If a robot's elbow overruns, a steel segment on the forearm side must hit something solid on the lower arm. This part is that stop, and it is struck from either side.

Heights are from the lower arm's machined face; the stop's centre is 168 mm from the elbow axis.
- The arm is ductile iron, with a blind 40.00 mm socket whose floor is 55 mm below the face. The cast skin round its mouth lies about 9 mm below the face.
- The segment sweeps past between 10 and 45 mm above the face. A reducer flange lies at 45 mm and must not be touched.
- A polyurethane sleeve for a 40 mm pin, 50 mm outside and 30 mm long, goes over the free end.
- Drive torque at the elbow: 10 kN m at most. A crash at full speed may spoil the stop but must not break it off.
- 40 a year.

The drive can push with 10 kN m / 0.168 m = 60 kN. A turned pin of C45, 85 mm long, takes it: about 46 mm held in the iron and 39 mm free, of which the sleeve covers the outer 30 mm.

The segment bears on it from 10 to 30 mm above the face, so the lever from the cast skin is 20 + 9 = 29 mm. Bending at the root is 60,000 x 29 / 6,283 = 277 MPa, below the 305 MPa at which normalised C45 of this size yields. The tip stays 15 mm short of the reducer flange.

The pin isn't hardened. In a harder crash it should bend and absorb the blow, where a hard one could snap and let the arm swing on. It is held by a press fit that needs no screw, and both ends have a 0.8 mm lead-in for the socket and the sleeve. It is blackened against rust.

The pin is 40.04 mm across. The 0.09 mm of interference that suits a bush would strain the iron at the bore to about 360 MPa, where common ductile iron yields at 250 to 320 MPa; 0.04 mm brings that down to 160 MPa.

A 6 mm hole runs right through its axis, because the socket is blind: air shut in below would hold a solid pin off the floor. At the free end the hole is tapped M16, 30 mm deep, so that a puller can draw out a spoilt pin once the elbow is off. With 90 MPa between pin and iron and a friction of 0.12 to 0.16, that takes 60 to 80 kN; an M16 screw of class 10.9 bears 130 kN. The 6 mm hole takes less than 0.1% off the bending strength at the root, and the wider drilling for the thread ends 3 mm above the cast skin.

The model, in CadQuery:

```python
"""Elbow stop pin. Z = 0 is its end on the socket's floor; the lower arm's machined face lies at Z = 55."""

import cadquery as cq

STOP3_D = 40
STOP3_L = 85
FIRM = 0.04  # interference of a pin, on the diameter
VENT_D = 6  # lets the air out of the blind socket
PULLER = (14, 36)  # diameter and depth of the drilling for a puller's thread, M16, 30 deep
EDGE = 0.8  # lead-in at each outer corner

result = (
    cq.Workplane("XY")
    .circle((STOP3_D + FIRM) / 2)
    .circle(VENT_D / 2)
    .extrude(STOP3_L)
    .faces(">Z")
    .workplane(origin=(0, 0, STOP3_L))
    .hole(PULLER[0], PULLER[1])
    # both ends, outside and inside
    .faces("<Z or >Z")
    .edges()
    .chamfer(EDGE)
    # the vent's mouth in the floor of the puller's drilling
    .edges(cq.selectors.RadiusNthSelector(0))
    .edges(">Z")
    .chamfer(EDGE)
)
```
